- Top plate over a barn robot's steered front wheel, and its ballast: at least 40 kg.
- Datum: steering axis; x left, y rearward.
- Steering housing: 110 body passes through; six M8 on 128.
- Steering motor at y 127.5: pilot 60.6; M8 at x ±55, y 99.5 and 135.5.
- Stop posts, M10 from above: (±120.5, 37).
- M12 x 1 switch (0, -88); M6 nipple (76, 68); M20 x 1.5 glands (325, -45), (±325, 35).
- M5: (±47, 153.5); x -319 and -81 at y 86 and 284; x 250 and 320 at y 160.
- Mild steel frame below, galvanised whole: side plates x ±282 to ±297, with tabs 40 long rising at y -40 and 220; front plate, 610 wide, y -195 to -183; rear plate y 280 to 295, with a 60 wide lifting eye rising through. Rails stand at x ±349, from y -115 back.
- 2.1 kN upward and 420 N·m of tilt at the datum. 400 a year.

Weight sets the thickness here. At 20 mm the plate weighs about 49 kg. Strength would ask for less: 2.1 kN in the middle of a 564 span and half the tilt give 506 N·m, and the section through the bores carries it at about 27 MPa.

S235 plate is laser-cut, welded into the frame, drilled, and galvanised with it. The holes are tapped last, since zinc would clog their threads. Twenty millimetres also gives the tapped holes full threads, so no nuts are needed underneath.

The outline is 602 wide in front and 698 behind, where it meets the rails. At the front and rear plates it stops 4 short of their outer faces, which leaves a ledge for the weld. Four slots of 40.4 x 15.4 take tabs on the side plates, so the frame locates itself. A notch 62 wide in the rear edge lets the lifting eye through.

The housing's bore is 110.4 and the motor's 61: clearance for laser cutting, while the screws hold.

The model, in OpenSCAD:

```openscad
// Deck. The origin lies 240 ahead of the steering axis, on the underside.

$fn = 96;

SIDES = [1, -1];  // left, right
PLAY = 0.4;  // a laser-cut hole is this much over the pin or pilot that it takes
COVER_X = 353;
NOSE_Y = 45;
SIDE_X = 305;
CHEEK_X = 282;
CHEEK_T = 15;
TAB_L = 40;
DECK_TABS = [200, 460];
EYE_D = 30;
DECK_T = 20;
BULKHEAD_Y = 520;
BULKHEAD_T = 15;
RAIL_T = 4;
RAIL_Y = 125;
CHEEK_FACE = CHEEK_X + CHEEK_T;
RAIL_X = COVER_X - RAIL_T;
BAY_Y = BULKHEAD_Y + BULKHEAD_T;
SHELF_PITCH = 70;
STEER_Y = 240;
STEER_RANGE = 95;
TAIL_W = 24;
MODULE = 3;
GEAR_TEETH = 68;
PINION_TEETH = 17;
PINION_Y = STEER_Y + MODULE * (GEAR_TEETH + PINION_TEETH) / 2;
STEER_MOTOR_SCREWS = [for (s = SIDES, y = [-28, 8]) [s * 55, y]];
PINION_GUARD_SCREWS = [[47, 26], [-47, 26]];
NIPPLE = [76, STEER_Y + 68];
HOUSING_D = 110;
HOUSING_PCD = 128;
POST_D = 20;
POST_R = 126;
SWITCH_R = 88;
POST_ANGLE = STEER_RANGE + 2 + asin((TAIL_W + POST_D) / 2 / POST_R);
POSTS = [for (s = SIDES) [s * POST_R * sin(POST_ANGLE), STEER_Y - POST_R * cos(POST_ANGLE)]];
MANIFOLD = [285, 400];
LIFT_GLAND = [325, 195];
WING_GLAND = [325, 275];
DECK_GLANDS = [LIFT_GLAND, WING_GLAND, [-WING_GLAND[0], WING_GLAND[1]]];
BOX_AT = [-200, 425];
BOX = [260, 180, 90];
BOX_FEET = [for (sx = SIDES, sy = SIDES) [sx * (BOX[0] / 2 - 11), sy * (BOX[1] / 2 + 9)]];

function polar(radius, angle) = [radius * cos(angle), radius * sin(angle)];

function circle_of(pcd, count, start = 0) =
    [for (k = [0 : count - 1]) polar(pcd / 2, start + 360 * k / count)];

module rect(x0, x1, y0, y1) {
    translate([x0, y0]) square([x1 - x0, y1 - y0]);
}

module holes(d, spots) {
    for (spot = spots) translate(spot) circle(d = d);
}

module outline() {
    // the inner corners between nose and rails
    offset(r = -10) offset(delta = 10) {
        offset(r = 4) offset(delta = -4)
            rect(-SIDE_X + 4, SIDE_X - 4, NOSE_Y + 4, RAIL_Y + 20);
        rect(-RAIL_X, RAIL_X, RAIL_Y, BAY_Y - 4);
    }
}

// For the tabs of both front cheeks.
module cheek_slots(places) {
    for (x = [CHEEK_X, -CHEEK_FACE], at = places)
        rect(x - PLAY / 2, x + CHEEK_T + PLAY / 2,
             at - (TAB_L + PLAY) / 2, at + (TAB_L + PLAY) / 2);
}

module deck() {
    linear_extrude(DECK_T) difference() {
        outline();
        cheek_slots(DECK_TABS);
        rect(-EYE_D - 1, EYE_D + 1, BULKHEAD_Y - 1, BAY_Y);
        holes(HOUSING_D + PLAY, [[0, STEER_Y]]);
        holes(61, [[0, PINION_Y]]);
        holes(20, DECK_GLANDS);
        holes(6, [NIPPLE]);
        translate([0, STEER_Y]) holes(8, circle_of(HOUSING_PCD, 6));
        translate([0, PINION_Y]) holes(8, STEER_MOTOR_SCREWS);
        holes(11, POSTS);
        holes(12, [[0, STEER_Y - SWITCH_R]]);
        translate([0, PINION_Y]) holes(5, PINION_GUARD_SCREWS);
        translate(BOX_AT) holes(5, BOX_FEET);
        translate(MANIFOLD) holes(5, [for (s = SIDES) [s * SHELF_PITCH / 2, 0]]);
    }
}

deck();
```
